- Closes one open side of a robot's forearm, over a belt drive on the left and a motor's end on the right.
- Datum: the machined side face of the forearm, and the wrist's bend axis; x forward, in mm.
- Forearm's side view: 49 radius round the axis, widening to 53 above and below at the rear end, x −189.5. Its long edges are rounded to 20.
- M3 threads at x 37 on the centre line, and at x −62 and −181, each 35 above and below it.
- Foam between, squeezed to 1 mm.
- The belt drive stands 8.7 above the datum, the motor 3. The wrist's cable, which winds round the bend axis on the right, stands about 8.5.
- Coolant spray; hirers' fixtures knock against it.
- Needed: 2,000 a year, two on each arm.

Two sides have to be closed, and the screws lie evenly about the centre line. I make the cover symmetrical too, so one mould serves both sides. That doubles its run to 2,000 a year and leaves the depot one spare to stock.

The shell has the same 20 mm edge radius as the forearm's skin, so fixtures slide off, and a 2.5 mm wall. If it only carried on that skin, it would be 11 mm high. On 1 mm of foam that would put its inside 9.5 mm above the datum, 0.8 mm over the belt drive and about as much over the cable. That is too close where fixtures knock: even if the flat, 60 mm wide, were clamped along both edges, some 110 N would press it onto the turning screw in the motor's shaft. So I raise the shell on a straight skirt of 3 mm, which makes it 14 mm high. That leaves 3.8 mm over the drive, nearly five times as far for the face to bend, and 4 mm over the cable.

Each of the five bosses is bored to grip a metal sleeve. The sleeve stands on the casting through the foam and carries the screw's load, so the PC-ABS can't creep under it.

The wells' floors are 6 mm up, which sinks the 3 mm heads 5 mm below the flat of the face. At the rounded nose the skin falls away: without the skirt, the front head's outer edge would stand nearly 2 mm proud, and fixtures would catch on it. With the skirt it lies over 1 mm below the skin.

The part in OpenSCAD (millimetres):

```openscad
// Forearm cover. Its rim lies on z = 0, which is 1 mm above the datum, on the foam; z points out of the forearm.

$fn = 96;
eps = 0.01;

FOREARM = 470;
DRAFT = 1.1;
COVER_WALL = 2.5;  // mouldings
COVER_DRAFT = 2;
GASKET = 1;
COVER_SLEEVE = 4.5;  // the knurled limiter that carries an M3 screw's load through a moulded cover to the casting
SLEEVE_GRIP = 0.08;
CAP_HEAD = 5.5;  // ISO 4762, M3: head

SEAM = 280;  // where the forearm turns on the elbow
FORE_BACK = SEAM + 0.5 - FOREARM;
FORE_HIGH = 53;
FORE_HALF = 62;
FORE_EDGE = 20;
NOSE_R = 49;
FORE_SEAT = 50;
FORE_SCREWS = [[37, 0], for (u = [-62, -181], v = [-35, 35]) [u, v]];

FORE_SKIRT = 3;  // height of the skirt that holds the face clear of the belt drive
FORE_RIM = 2.9;  // how far its rim lies inside the forearm's outline
FORE_COVER_HIGH = FORE_HALF - FORE_SEAT - GASKET + FORE_SKIRT;
FORE_WELL = 6;

OUTLINE_FN = 144;
EDGE_STEPS = 24;

// The two round ends of the forearm's side view, [x, radius]; it runs on behind the seam,
// where the forearm and its covers are cut off.
FORE_ENDS = [[0, NOSE_R], [FORE_BACK - 8, FORE_HIGH]];

// A round end of radius r, with draft toward the top and a radius round the top face.
module round_end(r, start, end, draft, edge) {
    mid_z = end - edge;
    mid_r = r - (mid_z - start) * tan(draft) - edge / cos(draft);
    rotate_extrude($fn = OUTLINE_FN)
        polygon([
            [0, start],
            [r, start],
            for (i = [0:EDGE_STEPS])
                let (a = draft + (90 - draft) * i / EDGE_STEPS)
                [mid_r + edge * cos(a), mid_z + edge * sin(a)],
            [0, end]
        ]);
}

module forearm_body(inset) {
    hull()
        for (e = FORE_ENDS)
            translate([e[0], 0, 0])
                round_end(e[1] - inset, FORE_COVER_HIGH - FORE_HALF, FORE_COVER_HIGH - inset,
                          DRAFT, FORE_EDGE - inset);
}

module skirt(inset) {
    high = FORE_COVER_HIGH + 2;
    hull()
        for (e = FORE_ENDS)
            translate([e[0], 0, -1])
                cylinder(h = high, r1 = e[1] - inset, r2 = e[1] - inset - high * tan(COVER_DRAFT),
                         $fn = OUTLINE_FN);
}

// Everything in front of the drafted back face and above the rim.
module back_cut(inset, below) {
    back = FORE_BACK + inset;
    top = FORE_COVER_HIGH + 1;
    rotate([90, 0, 0])
        linear_extrude(140, center = true)
            polygon([
                [back - below * tan(COVER_DRAFT), -below],
                [70, -below],
                [70, top],
                [back + top * tan(COVER_DRAFT), top]
            ]);
}

// The part of the forearm's skin that lies beyond the cover seat, raised on a straight skirt.
module forearm_shell(inset, below = 0) {
    intersection() {
        forearm_body(inset);
        back_cut(inset, below);
        skirt(inset + FORE_RIM);
    }
}

module sink_wells(spots, floor) {
    r = CAP_HEAD / 2 + 0.5;
    for (p = spots)
        translate([p[0], p[1], floor])
            cylinder(h = 10, r1 = r, r2 = r + 0.3);
}

// The screw bosses that stand in the cover's hollow.
module bosses(spots, floor) {
    well = CAP_HEAD / 2 + 2.2;
    for (p = spots)
        translate([p[0], p[1], -1])
            cylinder(h = floor + 11, r1 = well - 0.2, r2 = well + 0.3);
}

// The seats of the sleeves, which run up into the wells.
module sleeve_seats(spots, floor) {
    r = (COVER_SLEEVE - SLEEVE_GRIP) / 2;
    for (p = spots)
        translate([p[0], p[1], 0])
            rotate_extrude()
                polygon([
                    [0, -eps],
                    [r + 0.15, -eps],
                    [r + 0.15, 0],
                    [r, floor - COVER_WALL],
                    [r, floor + eps],
                    [0, floor + eps]
                ]);
}

module raise_pads(spots, long, high) {
    width = 5;
    rise = 1.4;
    for (p = spots)
        translate([p[0], p[1], high - 0.5])
            hull()
                for (s = [-1, 1])
                    translate([0, s * (long - width) / 2, 0])
                        cylinder(h = rise, r1 = width / 2, r2 = width / 2 - rise * tan(15));
}

module forearm_cover_skin() {
    difference() {
        union() {
            forearm_shell(0);
            raise_pads([[-98, -29], [-98, 29]], 10, FORE_COVER_HIGH);
        }
        sink_wells(FORE_SCREWS, FORE_WELL);
    }
}

module room() {
    difference() {
        forearm_shell(COVER_WALL, eps);
        bosses(FORE_SCREWS, FORE_WELL);
    }
}

difference() {
    forearm_cover_skin();
    room();
    sleeve_seats(FORE_SCREWS, FORE_WELL);
}
```
